A gearbox drives a rack that lifts a vertical axis; design the gear between them. Datum: the gearbox's flange, measured out along its shaft.

- Rack: module 1.5, 20°, straight teeth, hardened and ground, from 35 to 52 mm. Its pitch line is 19.5 mm from the shaft's axis.
- Shaft: 20 mm in diameter, from a 25 mm shoulder at 10 mm to its end at 46 mm, with a 6 × 6 × 28 mm key and an M6 thread in the end. A washer, 26 mm in diameter and 5 mm thick, with a countersunk screw goes on the end.
- A beam passes at 53 mm; opposite the rack its flank stands 23 mm from the shaft's axis, from 42 mm outward. Nothing may touch it.
- The gear goes in on the shaft, through a 50 mm bore. Up to 13 mm, a 44 mm bore surrounds the shaft.

Peak torque is 28.6 N m in both directions, at up to 750 rpm, with grease. The load hangs on these teeth. 300 a year.

Pitch line and module fix 26 teeth, 42 mm over the tips, which passes the 50 mm bore and leaves 2 mm to the beam's flank.

The rack reaches beyond the shaft's end, so the teeth must too. They are 16 mm wide, from 34.5 to 50.5 mm, and a hub 34 mm in diameter runs back to the shoulder. The shaft still supports the teeth past their middle. A recess, 27 mm in diameter and 4 mm deep, takes most of the washer, which ends 1.5 mm short of the beam and pulls the gear against the shoulder.

The peak force is 28.6 / 0.0195 = 1.47 kN. On 15.5 mm of shared width, with a form factor of 0.35, bending is about 180 MPa. That and the hardened rack call for 42CrMo4 with induction-hardened teeth.

It is turned, broached, hobbed and hardened. The bore is ground last, true to the teeth, so the backlash stays even round a turn. The keyway lies under a tooth, where the wall is thickest.

CAD program (FreeCAD, mm):

```python
"""Pinion. Its outer end lies on z = 0, 50.5 mm from the gearbox's flange; z runs back toward the flange. A tooth and the keyway lie on +x."""

import math
import FreeCAD as App
import Part
from FreeCAD import Vector

EDGE = 0.5
MODULE = 1.5
PINION_TEETH = 26
PRESSURE = 20
BACKLASH = 0.05
TOOTH = math.pi * MODULE
PITCH_R = MODULE * PINION_TEETH / 2
PINION_L, PINION_FACE, HUB_D, RECESS_D, RECESS_DEEP = 40.5, 16, 34, 27, 4
KEY_W = 6
KEYWAY_TO = 12.8
SHAFT_D = 20
ORIGIN, AXIS_Z = Vector(0, 0, 0), Vector(0, 0, 1)


def turned(points):
    """Revolves a profile of (radius, z) about z."""
    outline = [Vector(r, 0, z) for r, z in points]
    profile = Part.Face(Part.makePolygon(outline + outline[:1]))
    return profile.revolve(ORIGIN, AXIS_Z, 360)


TIP_R, ROOT_R = PITCH_R + MODULE, PITCH_R - 1.25 * MODULE
PINION_OUTSIDE = [(TIP_R - EDGE, 0), (TIP_R, EDGE), (TIP_R, PINION_FACE - EDGE), (TIP_R - EDGE, PINION_FACE),
                  (HUB_D / 2 + EDGE, PINION_FACE), (HUB_D / 2, PINION_FACE + EDGE), (HUB_D / 2, PINION_L - EDGE), (HUB_D / 2 - EDGE, PINION_L)]
PINION_INSIDE = [(SHAFT_D / 2 + EDGE, PINION_L), (SHAFT_D / 2, PINION_L - EDGE), (SHAFT_D / 2, RECESS_DEEP),
                 (RECESS_D / 2, RECESS_DEEP), (RECESS_D / 2, EDGE), (RECESS_D / 2 + EDGE, 0)]


def gap_flank():
    """The +y side of a gap that lies on +x: a point on the root circle, then points of the involute from the base circle outward."""
    angle = math.radians(PRESSURE)
    base = PITCH_R * math.cos(angle)
    start = (TOOTH / 4 + BACKLASH / 2) / PITCH_R - (math.tan(angle) - angle)
    last = math.sqrt(((TIP_R + 0.2) / base) ** 2 - 1)
    polar = [(base * math.hypot(1, t), start + t - math.atan(t)) for t in (last * k / 7 for k in range(8))]
    return [Vector(r * math.cos(a), r * math.sin(a), 0) for r, a in [(ROOT_R, start), *polar]]


def involute(points):
    """A smooth edge through the points."""
    curve = Part.BSplineCurve()
    curve.interpolate(points)
    return curve.toShape()


root, *flank = gap_flank()
low_root, *low_flank = [Vector(p.x, -p.y, 0) for p in (root, *flank)]
gap = Part.Face(Part.Wire([
    Part.makeLine(root, flank[0]),
    involute(flank),
    Part.makeLine(flank[-1], low_flank[-1]),
    involute(low_flank),
    Part.makeLine(low_flank[0], low_root),
    Part.Arc(low_root, Vector(ROOT_R, 0, 0), root).toShape(),
])).extrude(Vector(0, 0, PINION_FACE))
gaps = [gap.rotated(ORIGIN, AXIS_Z, (k + 0.5) * 360 / PINION_TEETH) for k in range(PINION_TEETH)]
keyway = Part.makeBox(KEYWAY_TO, KEY_W, PINION_L, Vector(0, -KEY_W / 2, 0))

# The blank's seam is turned into a gap, so that it splits no tooth
blank = turned(PINION_OUTSIDE + PINION_INSIDE).rotated(ORIGIN, AXIS_Z, 180 / PINION_TEETH)
pinion = blank.cut(gaps + [keyway])

result = pinion
Part.show(result)
```
